- In a robot's wrist, a shaft bearing is pushed rearward by gear thrust of about 450 N. This part leads the thrust from its outer ring into a reducer's carrier. Neither neighbour turns against it.
- Zero is the bearing's rear face; distances run rearward.
- Bearing: 40 × 68 × 15 mm, sealed. Its outer ring starts at Ø60.2; the inner ring and the seal must not be touched. In front, the outer ring meets a shoulder in the wrist.
- Carrier: flat face at 97 mm, bore Ø56 behind it, 54 mm deep. The wrist's flange is screwed to the carrier at 104 mm.
- Shaft in the middle: up to Ø44, turning at 1,120 rpm.
- Around it: the bearing's Ø68 bore goes on to 7 mm, and the room beyond is wider.
- It should stay centred by itself while the wrist is pushed on.
- Grease all round. 300 pieces a year.

The load is small and purely axial, so a plain tube does the job. It is Ø65 outside, which enters the 68 mm bore freely, and Ø50 inside, 3 mm clear of the shaft all round.

At the front the bore is opened to Ø61 for 3 mm. Only a narrow ring then touches the bearing, on its outer ring, and the seal stays free. The pressure there is 450 / 238 = 1.9 MPa.

At the rear a Ø55.88 spigot, 25 mm long, enters the carrier's bore. A 6 mm spigot would be too short to keep the sleeve centred during assembly: on a level shaft its 0.12 mm of play would let the front sag by 97 × 0.12 / 6 = 1.9 mm or more, and the bearing's bore leaves only 1.5 mm. At 25 mm the sag is 97 × 0.12 / 25 = 0.47 mm, or about 0.5 mm with the play at the bore's mouth. The shoulder beside it carries the thrust. The two working faces are 96.95 mm apart; that length places the bearing. A full 97 mm would leave no play between the wrist's shoulder, the bearing and the carrier, so a sleeve slightly too long would hold the wrist's flange off the carrier. Each sleeve is therefore turned 0.03 to 0.08 mm shorter than its measured gap: the wrist's depth from flange to shoulder, less the bearing's width and the carrier's 7 mm step.

Drawn S355 tube needs only its ends turned. Edges have 0.4 mm chamfers, small enough to leave most of the narrow front ring.

CAD program (build123d, mm):

```python
"""Distance sleeve. z runs rearward; the bearing's rear face, the brief's zero, is at z = 93."""

import math
from build123d import *

ADD, CUT = Mode.ADD, Mode.SUBTRACT
LARGE_PLAY = 0.12


def sign(way):
    return 1 if way[0] == "+" else -1


def point(axis, level, u=0, v=0):
    """The point at a level along an axis; u and v are the two other coordinates, in the order x, y, z."""
    return {"X": (level, u, v), "Y": (u, level, v), "Z": (u, v, level)}[axis[-1]]


def on(way, level, u=0, v=0, spin=0):
    """The place whose z points along way, with its x along u."""
    return Plane(point(way, level, u, v), x_dir=point(way, 0, 1, 0), z_dir=point(way, sign(way))).location * Rot(0, 0, spin)


def polar(r, angle, at=(0, 0)):
    return (at[0] + r * math.cos(math.radians(angle)), at[1] + r * math.sin(math.radians(angle)))


def sketch_plane(axis, level=0):
    return {"X": Plane.YZ.offset(level), "Y": Plane.XZ.offset(-level), "Z": Plane.XY.offset(level)}[axis[-1]]


def outline_face(points, r=0):
    """A face from corners (u, v) or (u, v, radius)."""
    wire = Wire.make_polygon([p[:2] for p in points])
    face = Face(wire)
    for u, v, *own in points:
        if radius := own[0] if own else r:
            face = face.fillet_2d(radius, [min(face.vertices(), key=lambda q: math.hypot(q.X - u, q.Y - v))])
    return face if face.normal_at().Z > 0 else -face


def turned_solid(section):
    """A solid about z from corners (diameter, z) or (diameter, z, radius)."""
    return Solid.revolve(Plane.XZ * outline_face([(d / 2, z, *r) for d, z, *r in section]), 360, Axis.Z)


def broken(section, size=0.5, teeth=None):
    """A turned section with its outer edges chamfered, except on the tips of teeth."""
    points = [(d / 2, z) for d, z in section]
    turn = sum(a[0] * b[1] - a[1] * b[0] for a, b in zip(points, points[1:] + points[:1]))
    out = []
    for a, b, c in zip(points[-1:] + points, points, points[1:] + points[:1]):
        back, ahead = Vector(*a) - Vector(*b), Vector(*c) - Vector(*b)
        if b[0] and not (teeth and 2 * b[0] == teeth.tip) and ahead.cross(back).Z * turn > 0 and abs(back.dot(ahead)) < 1e-6 and min(back.length, ahead.length) > 1.9 * size:
            out += [(2 * q.X, q.Y) for q in (Vector(*b) + back.normalized() * size, Vector(*b) + ahead.normalized() * size)]
        else:
            out.append((2 * b[0], b[1]))
    return out


def revolved(axis, section, at=(0, 0), mode=ADD):
    """Feature: a section (diameter, level) revolved about an axis."""
    add(on("+" + axis, 0, *at) * turned_solid(section), mode=mode)


def slab(axis, outline, start, end, r=0, edge=0, draft=0, mode=ADD):
    """Feature: an outline extruded from start to end, with corner radii, draft and an edge radius at its end."""
    face, way = sketch_plane(axis, start) * outline_face(outline, r), Vector(point(axis, end - start))
    solid = extrude(face, way.length, dir=way.normalized(), taper=draft, mode=Mode.PRIVATE).solid()
    if edge:
        solid = solid.fillet(edge, max(solid.faces(), key=lambda f: f.center().dot(way)).edges())
    add(solid, mode=mode)


def oblong(u0, u1, v0, v1):
    return [(u0, v0), (u1, v0), (u1, v1), (u0, v1)]


def machine(*features):
    """Feature: seats, pads and holes are cut."""
    for feature in features:
        add(feature.cutters(), mode=CUT)


def toothed_rim(gear):
    """Feature: a rim with hobbed teeth and their root fillets; a tooth points along x."""
    m, pressure = gear.module, math.radians(20)
    pitch_r, nose = m * gear.teeth / 2, 0.3 * m
    drop, base_r, half_gap = 1.25 * m - nose, pitch_r * math.cos(pressure), math.pi * m / 4 + gear.backlash / 2
    flank = []
    for lean in map(math.radians, (0, 30, 55, 70)):
        across, out = drop * math.tan(lean) + nose * math.sin(lean), pitch_r - drop - nose * math.cos(lean)
        roll = (half_gap - drop * math.tan(pressure) - nose / math.cos(pressure) - drop * math.tan(lean)) / pitch_r
        flank.append((math.hypot(across, out), roll + math.atan2(across, out)))
    for r in (pitch_r - 0.3 * m, pitch_r + 0.3 * m, pitch_r + 0.7 * m, pitch_r + m):
        at_r = math.acos(base_r / r)
        flank.append((r, half_gap / pitch_r + math.tan(at_r) - at_r - math.tan(pressure) + pressure))
    flanks = [[Vector(*polar(r, (k + 0.5) * 360 / gear.teeth + way * math.degrees(a))) for r, a in flank[::way]] for k in range(gear.teeth) for way in (-1, 1)]
    teeth = Wire([edge for a, b in zip(flanks, flanks[1:] + flanks[:1]) for edge in (Edge.make_spline(a), Edge.make_line(a[-1], b[0]))])
    add(Solid.extrude(Pos(0, 0, gear.start) * Face(teeth, [Wire.make_circle(gear.core / 2 - 0.5)]), (0, 0, gear.end - gear.start)))


KEYWAY_PLAY = 0.3  # over a key's top
BEARINGS = {"6008": (40, 68, 15), "6013": (65, 100, 18), "6811": (55, 72, 9), "6906": (30, 47, 9), "3202": (15, 35, 15.9), "30203": (17, 40, 13.25),
            "NU 1009": (45, 75, 16), "NKIA 5903": (17, 30, 18), "NA 4910": (50, 72, 23), "NA 6910": (50, 72, 40)}  # bore, outside, width
R_FACE = 197
B_BEARING = 78
R_CARRIER_BORE, R_CARRIER_END, SLEEVE_BORE, SLEEVE_START = 56, R_FACE - 7, 50, B_BEARING + BEARINGS["6008"][2]
SLEEVE_SPIGOT, SLEEVE_PLAY = 25, 0.05  # the spigot's length in the carrier, and the end play: each sleeve is turned 0.03 to 0.08 shorter than its measured gap
DISTANCE_SLEEVE = broken([(61, SLEEVE_START), (65, SLEEVE_START), (65, R_CARRIER_END - SLEEVE_PLAY), (R_CARRIER_BORE - LARGE_PLAY, R_CARRIER_END - SLEEVE_PLAY), (R_CARRIER_BORE - LARGE_PLAY, R_CARRIER_END + SLEEVE_SPIGOT),
                          (SLEEVE_BORE, R_CARRIER_END + SLEEVE_SPIGOT), (SLEEVE_BORE, SLEEVE_START + 3), (61, SLEEVE_START + 3)], 0.4)


def turned_piece(section, *features, teeth=None, key=None):
    """A piece turned about z, with its holes, teeth and keyway."""
    with BuildPart() as piece:
        revolved("Z", [(min(d, teeth.core), z) for d, z in section] if teeth else section)
        if key:
            levels = [z for _, z in section]
            slab("Z", oblong(0, key[1] + KEYWAY_PLAY, -key[0] / 2, key[0] / 2), min(levels) - 1, max(levels) + 1, mode=CUT)
        machine(*features)
        if teeth:
            toothed_rim(teeth)
    return piece.part


result = turned_piece(DISTANCE_SLEEVE)
```
